In the nose of a radio-controlled buggy, this part ties the front suspension to the chassis and backs up the shock tower. Origin: on the ground under the front axle, y rearward, z up, x to the side.

- Chassis posts with pilots for M3 screws: tops at z 51.2, at (±22, 42) and (±34, 47). Steering cranks turn on the first pair, 0.2 mm below the tops, and need a cap.
- Two suspension posts, also for M3: tops at x ±14.2, y 3.0, z 58.2, tilted 25° so that they face up and back.
- The tower's rear face leans back 25°, from y -3.3, z 61.2 to y 8.1, z 85.6. It has a window in the middle from z 65 to 76.
- In a crash the tower is pushed back with 300 N at z 83.5.
- Steering joints sweep the space beyond 11 mm from the middle, from y 18 to 29.
- Wet sand; 20,000 a year.

The posts lie in two planes, so the plate is a level deck that bends into a 25° ramp, both 2.5 mm thick. Six 3.2 mm holes take the screws. The deck also caps the steering cranks and leaves them their 0.2 mm of play.

The steering joints force a neck only 17 mm wide. A push of 300 N acts about 31 mm above the deck; over the 42 mm or so between front and rear screws that makes 220 N up and down, and about 5,800 N mm at the neck's front end. A bare strip, 17 × 2.5 mm, would see 5,800 / 17.7 = 330 MPa, far too much for damp PA6-GF30 at about 110.

So a spine, 3.6 mm wide at its foot, runs along the middle. It rises to z 85.6 against the tower's back, just above the push, and makes the neck's section modulus more than ten times larger. Injection moulding forms it all in one piece; the tilted holes in the ramp are drilled afterwards.

The part in CadQuery (millimetres):

```python
"""Top plate. It ties the front suspension's posts to the chassis posts, and its spine backs the shock tower."""

from math import radians, sin, tan
import cadquery as cq

CAMBER = 2
KICK = 25
CLEAR = 3.2
BORE_DRAFT = 0.55
SIDES = (1, -1)
TYRE_R = 54.5
TYRE_AT = 13
PLAY = 0.2
TOWER_T = 4
WALL_H = 15
RAMP_SCREW = (14.2, 1)
WHEEL_Z = TYRE_R - (TYRE_AT - 1) * sin(radians(CAMBER))
FRONT_UP = 10
TOWER_Y = -8
FRONT_FRAME = cq.Plane(
    cq.Location((0, 0, WHEEL_Z)) * cq.Location((0, 0, 0), (1, 0, 0), -KICK) * cq.Location((0, 0, -FRONT_UP))
)
CRANK = (22, 42)
CRANK_Z = 44
CRANK_H = 14
WALL_POST = (34, 47)
PLATE_T = 2.5
POST_TOP = CRANK_Z + CRANK_H / 2 + PLAY


def both(half):
    """A symmetric outline from its +x half."""
    return [*half, *[(-x, y) for x, y in half[::-1] if x]]


POSTS = [(s * x, y) for x, y in (CRANK, WALL_POST) for s in SIDES]
RAMP_SCREWS = [(s * RAMP_SCREW[0], RAMP_SCREW[1]) for s in SIDES]
PLATE_PLAN = [(18, -5), (18, 8), (13, 14.5), (8.5, 18), (8.5, 29), (35, 39.5), (40, 48), (37, 51)]


def nose_line(y, z):
    p = FRONT_FRAME.toWorldCoords((0, y, z))
    return p.y, p.z


def kink(point, level):
    """Where a line that runs down from the point, along the kicked-up nose, reaches the level."""
    return point[0] + (point[1] - level) / tan(radians(KICK)), level


tower, end, top = TOWER_Y + TOWER_T / 2, PLATE_PLAN[-1][1], POST_TOP + PLATE_T
ramp = [nose_line(tower, WALL_H + t) for t in (0, PLATE_T)]
under = [(end + 1, POST_TOP), kink(ramp[0], POST_TOP), ramp[0]]

# Spine
spine_side = (
    cq.Workplane("YZ")
    .polyline([*under, nose_line(tower, 42), nose_line(tower + 3, 42), (end - 2, top)])
    .close()
    .extrude(2, both=True)
)
spine = (
    cq.Workplane("XY", origin=(0, 0, POST_TOP))
    .polyline(both([(1.8, -5), (1.8, end + 1)]))
    .close()
    .extrude(40, taper=BORE_DRAFT)
    .intersect(spine_side)
)

# Deck and ramp, trimmed to the plan
plan = (
    cq.Workplane("XY", origin=(0, 0, POST_TOP))
    .polyline(both(PLATE_PLAN))
    .close()
    .extrude(40)
    .edges("|Z")
    .fillet(2)
)
plate = (
    cq.Workplane("YZ")
    .polyline([*under, ramp[1], kink(ramp[1], top), (end + 1, top)])
    .close()
    .extrude(45, both=True)
    .union(spine)
    .intersect(plan)
)

# Screw holes
plate = (
    plate.copyWorkplane(cq.Workplane("XY", origin=(0, 0, top)))
    .pushPoints(POSTS)
    .hole(CLEAR, PLATE_T)
)
plate = (
    plate.copyWorkplane(cq.Workplane(FRONT_FRAME).workplane(offset=WALL_H + PLATE_T))
    .pushPoints(RAMP_SCREWS)
    .hole(CLEAR, PLATE_T)
)

result = plate
```
